Close the rear end of a 20 mm air cylinder bore. Depths count from the body's rear face. The bore's mouth is 21 mm in diameter down to 6.2 mm, then narrows to 20 mm on a cone at 30° to the axis. A 1 mm retaining ring, with its inner face at 2.5 mm, holds the cap against the air. An O-ring, 17.5 × 1.5 mm, must seal in the 20 mm length. A 4.2 mm air drilling crosses the bore at 14 mm depth and has to stay open. Pressure is 0.7 MPa in use and 1.05 MPa at proof, with nitrile-safe grease present. We need 6,000 a year.

At 0.7 MPa the air pushes the cap against its ring with 0.7 × 314 = 220 N. That is light enough for a moulding in glass-filled PBT, and 6,000 a year pays for the tool.

The cap is 8.5 mm long, so it ends 11 mm deep, 0.9 mm short of the air drilling. Its 20.8 mm flange sits in the mouth, and a matching cone keeps it from sliding further in. The O-ring groove has a 17.6 mm root, which leaves 1.2 mm for the 1.5 mm cord.

A 14 mm hollow from the pressure side leaves a 3 mm floor and about 1.7 mm of wall behind the groove, so there is no thick lump to sink. Two slides form the groove, and their joint must be kept flush where the O-ring sits. A 0.4 mm flat on the flange keeps the gate's stub clear of the bore.

The model, in FreeCAD:

```python
"""Head cap. z = 0 is its outer face, 2.5 mm inside the body's rear face, and z runs on into the bore."""

import math
import FreeCAD as App
import Part
from FreeCAD import Vector

BORE = 20
SEAT_D = 21
RAMP_ANGLE = 30
RAMP = (SEAT_D - BORE) / 2 / math.tan(math.radians(RAMP_ANGLE))
O_ROOT = 17.6
O_GROOVE_W = 2
CAP_L, CAP_FLANGE, CAP_O_AT, CAP_HOLLOW, CAP_FLOOR = 8.5, 3.6, 5, 14, 3
CAP_FLANGE_D, CAP_SPIGOT_D = 20.8, 19.8
CAP_ROOT_R, GATE_FLAT = 0.25, 0.4  # the flat keeps the gate's stub clear of the seat


def turned(outline):
    """The half section of a round piece, from (diameter, z) corners."""
    points = [Vector(d / 2, 0, z) for d, z in outline]
    return Part.Face(Part.makePolygon(points + points[:1]))


def groove(at, width, root, d):
    return [(d, at), (root, at), (root, at + width), (d, at + width)]


cap = turned([(0, 0), (CAP_FLANGE_D - 0.1, 0), (CAP_FLANGE_D, CAP_FLANGE), (CAP_SPIGOT_D, CAP_FLANGE + RAMP), *groove(CAP_O_AT, O_GROOVE_W, O_ROOT, CAP_SPIGOT_D),
              (CAP_SPIGOT_D, CAP_L - 0.5), (CAP_SPIGOT_D - 1, CAP_L), (CAP_HOLLOW + 0.3, CAP_L), (CAP_HOLLOW, CAP_FLOOR), (0, CAP_FLOOR)]).revolve(Vector(0, 0, 0), Vector(0, 0, 1), 360)
rims = [e for e in cap.Edges if isinstance(e.Curve, Part.Circle)]
cap = cap.makeFillet(CAP_ROOT_R, [e for e in rims if abs(2 * e.Curve.Radius - O_ROOT) < 0.01])
rims = [e for e in cap.Edges if isinstance(e.Curve, Part.Circle)]
cap = cap.makeFillet(1.2, [e for e in rims if abs(e.CenterOfMass.z - CAP_FLOOR) < 0.1])

flat = Part.makeBox(CAP_FLANGE_D, 2, 2 * CAP_L, Vector(-CAP_FLANGE_D / 2, -2, -CAP_L))
flat.rotate(Vector(0, 0, 0), Vector(1, 0, 0), 1)
flat.translate(Vector(0, GATE_FLAT - CAP_FLANGE_D / 2, CAP_FLANGE))
cap = cap.cut(flat)

result = cap
Part.show(result)
```
